- Needed: 20,000 a year, to close the rear of a servo motor over its encoder, to IP55.
- Datum: joint face on the rear bracket, distances backward; positions seen from behind, y up.
- Rear bracket: 80 mm square with hollowed corners; spigot 68 mm across and 2.5 mm high; four M3 threads, 7 mm deep, at (21, 36) and its quarter turns.
- Gasket: ring 74 mm outside and 1 mm thick, in a bed 0.8 mm deep.
- Encoder: 66 mm across up to 10 mm, then 60 mm; its wires reach 30.8 mm.
- Encoder lead: 6 mm across, through the top at 7 mm. Its clamp has two M2 screws, 9.4 mm to each side, that reach 4 mm into the cover.
- The motor's length limit leaves 49 mm.
- Load: a 50 N pull on the lead.

A closed cup with screw holes in its corners suits die casting in A380. Only the lead's hole and the clamp's threads are drilled afterwards.

The bore is 68.4 mm at the mouth, 0.2 mm a side round the spigot, and narrows with a 1.5 degree draft. It is 31 mm deep under a 3 mm back, which just clears the wires and makes the cover 34 mm long. The rim seats on metal, so the gasket is always squeezed by 0.2 mm, a fifth.

Four open pockets, 11 mm deep, let in the screw heads. That leaves 23 mm under each head, so a 30 mm screw uses all 7 mm of thread. The other four lobes are cored out to avoid thick metal.

At the clamp's screws the wall is about 7 mm thick. The M2 holes end inside it and let no water through.

CAD program (build123d, mm):

```python
"""Encoder cover."""

import math
from build123d import *

SIDE = 80
LENGTH = 145
FLAT = 51  # width of each side between the corner reliefs
RELIEF_R = 7
EDGE_R = 2.5
REAR_Z = -104  # frame to rear bracket
REAR_T = 7
COVER_Z = REAR_Z - REAR_T
COVER_L = LENGTH + COVER_Z
COVER_DRAFT = 1.5
SCREW_AT = (21, 36)
POCKET_R = 4.5
RECESS_DEPTH = 11
PITCH = {2: 0.4, 3: 0.5, 4: 0.7}
CLEARANCE = {2: 2.4, 3: 3.4, 4: 4.5}
COVER_SPIGOT_D = 68
COVER_BORE = COVER_SPIGOT_D + 0.4
COVER_WALL = 3
COVER_ROUND = 1.5
HOOD_THREAD = 4.8
CLAMP_Z = -118
CLAMP_SCREW_Y = 9.4
SIGNAL_HOLE_D = 6.6
UP = (Align.CENTER, Align.CENTER, Align.MIN)
DOWN = (Align.CENTER, Align.CENTER, Align.MAX)


def lean(height, angle):
    return abs(height) * math.tan(math.radians(angle))


def polar(radius, angle):
    return radius * math.cos(math.radians(angle)), radius * math.sin(math.radians(angle))


def turned(point, angle):
    c, s = polar(1, angle)
    return point[0] * c - point[1] * s, point[0] * s + point[1] * c


TIE_SCREWS = [turned(SCREW_AT, 90 * k) for k in range(4)]
COVER_SCREWS = [(-x, y) for x, y in TIE_SCREWS]


def polygon(points, plane=Plane.XZ):
    """A closed outline, by default a half section (radius, z); a third number rounds that corner."""
    with BuildSketch() as sketch:
        Polygon(*[p[:2] for p in points], align=None)
        for x, y, radius in (p for p in points if len(p) == 3):
            fillet(sketch.vertices().sort_by_distance((x, y, 0))[0], radius)
    face = sketch.face()
    return plane * (face if face.normal_at().Z > 0 else -face)


def body_outline(pockets=False):
    """The motor's section, with or without four open pockets for screw heads."""
    with BuildSketch() as sketch:
        Rectangle(SIDE, SIDE)
        with GridLocations(FLAT + SIDE / 2, FLAT + SIDE / 2, 2, 2):
            RectangleRounded(SIDE / 2, SIDE / 2, RELIEF_R, mode=Mode.SUBTRACT)
        corners = [turned((s * FLAT / 2, SIDE / 2), 90 * k) for k in range(4) for s in (1, -1)]
        if pockets:
            x, y = SCREW_AT[0] - POCKET_R, SCREW_AT[1] - POCKET_R
            with PolarLocations(0, 4):
                with Locations((x + SIDE / 4, y + SIDE / 4)):
                    RectangleRounded(SIDE / 2, SIDE / 2, POCKET_R, mode=Mode.SUBTRACT)
            corners = [turned(p, 90 * k) for k in range(4) for p in ((-FLAT / 2, SIDE / 2), (x, SIDE / 2), (FLAT / 2, y))]
        fillet([sketch.vertices().sort_by_distance((*p, 0))[0] for p in corners], EDGE_R)
    return sketch.face()


def drafted(outline, start, end, angle):
    """The outline drawn from z = start to z = end; its walls lean in by the angle, or out if that is negative."""
    way, prisms = math.copysign(1, end - start), []
    for face in outline.faces():
        with BuildPart() as prism:
            extrude(Pos(0, 0, start) * face, amount=abs(end - start), dir=(0, 0, way))
            draft([f for f in prism.faces() if abs(f.normal_at().Z) < 0.01], Plane((0, 0, start), z_dir=(0, 0, way)), angle)
        prisms.append(prism.solid())
    return prisms


def tapped_hole(d, depth):
    """A blind tapped hole that runs down from z = 0, with the drill's run-out and point."""
    core, end = (d - PITCH[d]) / 2, depth + 2 * PITCH[d]
    with BuildPart() as hole:
        revolve(polygon([(0, 0), (d / 2, 0), (d / 2, -depth), (core, -depth), (core, -end), (0, -end - lean(core, 20))]), Axis.Z)
    return hole.part


def cover_casting():
    """The encoder cover as it leaves the die: mouth on z = 0, back toward +z."""
    seat = COVER_L - RECESS_DEPTH
    with BuildPart() as casting:
        add(drafted(body_outline(pockets=True), 0, COVER_L, COVER_DRAFT))
        fillet(casting.faces().sort_by(Axis.Z)[-1].edges(), COVER_ROUND)
        add(drafted(body_outline(), 0, seat, COVER_DRAFT))
        Cone(COVER_BORE / 2, COVER_BORE / 2 - lean(COVER_L - COVER_WALL, COVER_DRAFT), COVER_L - COVER_WALL, align=UP, mode=Mode.SUBTRACT)
        fillet(casting.faces().filter_by(Plane.XY).sort_by(Axis.Z)[-2].edges(), 1)
        with Locations(*TIE_SCREWS):  # the cover is turned about, so its screws take these places
            Cone(CLEARANCE[3] / 2 + lean(seat, COVER_DRAFT), CLEARANCE[3] / 2, seat, align=UP, mode=Mode.SUBTRACT)
        with Locations(*COVER_SCREWS):  # the other four lobes are cored out
            Cone(2.6, 2, COVER_L - 2 * COVER_WALL, align=UP, mode=Mode.SUBTRACT)
    return casting.part


def clamp_seat():
    """The cable clamp's place on the cover's sloping top: z out of it, x toward the shaft."""
    z = COVER_Z - CLAMP_Z
    c, s = polar(1, COVER_DRAFT)
    return Plane((0, SIDE / 2 - lean(z, COVER_DRAFT), z), x_dir=(0, s, -c), z_dir=(0, c, s))


with BuildPart() as cover:
    add(cover_casting())
    with Locations(clamp_seat()):
        Cylinder(SIGNAL_HOLE_D / 2, 10, align=DOWN, mode=Mode.SUBTRACT)
        with GridLocations(0, 2 * CLAMP_SCREW_Y, 1, 2):
            add(tapped_hole(2, HOOD_THREAD), mode=Mode.SUBTRACT)

result = cover.part
```
